- When a switch opens at 32 A and 400 V, an arc burns at each of its eight breaks. Three of these plates at each break must draw it in, split it and cool it.
- Datum: the shaft axis and the chamber's floor.
- Moving contact: its tips sweep out to 29.1 mm radius, centred 20.5 mm above the floor. They are 5.8 mm thick and may float 0.5 mm up or down. They must pass the plates freely.
- Chamber: 26.5 mm from floor to lid.
- Each plate stands on the floor, in a slot between moulded walls 6 mm high. The slot is 13.3 mm long and 1.26 mm wide. In the middle slot it spans 23.9 to 37.1 mm from the axis.
- Slots are 4.5 mm apart.
- Indoors, dry. 72,000 plates a year.

Steel is the working choice here: it is magnetic, so it pulls the arc towards itself, which copper would not. At 72,000 a year a flat blank from 1 mm DC01, zinc plated, is the cheapest form. Three plates cut each arc into four short ones, with 3.5 mm between plates.

The plate is 13 mm wide to suit its slot. It is 26.2 mm high, so the lid traps it with 0.3 mm of play and no fixing is needed.

The notch lets the contact through. It is 8.4 mm high, which leaves 0.8 mm beside the tips after their float, and it clears them by 0.9 mm at the end. Beyond that it narrows to a point at 34 mm radius, so the arc is led into the steel. Behind the point 3 mm of plate still joins the two legs. The corners are rounded by 0.6 mm.

The part in CadQuery (millimetres):

```python
"""Arc splitter. X runs outward from the shaft axis, Y runs up; the chamber's floor is at Y = 7.5."""

import cadquery as cq

PITCH, COPPER = 29, 2
FLOOR = (5, 7.5)
LEAF_R = 28
SPLITTER_R = (24, 37)
SPLITTER_T = 1

(r0, r1), mid = SPLITTER_R, PITCH - COPPER / 2
top, notch = PITCH + FLOOR[0] - 0.3, 4.2

result = (
    cq.Workplane("XY")
    .polyline([
        (r0, FLOOR[1]),
        (r1, FLOOR[1]),
        (r1, top),
        (r0, top),
        (r0, mid + notch),
        (LEAF_R + 2, mid + notch),
        (r1 - 3, mid),
        (LEAF_R + 2, mid - notch),
        (r0, mid - notch),
    ])
    .close()
    .extrude(SPLITTER_T)
    .edges("|Z")
    .fillet(0.6)
)
```
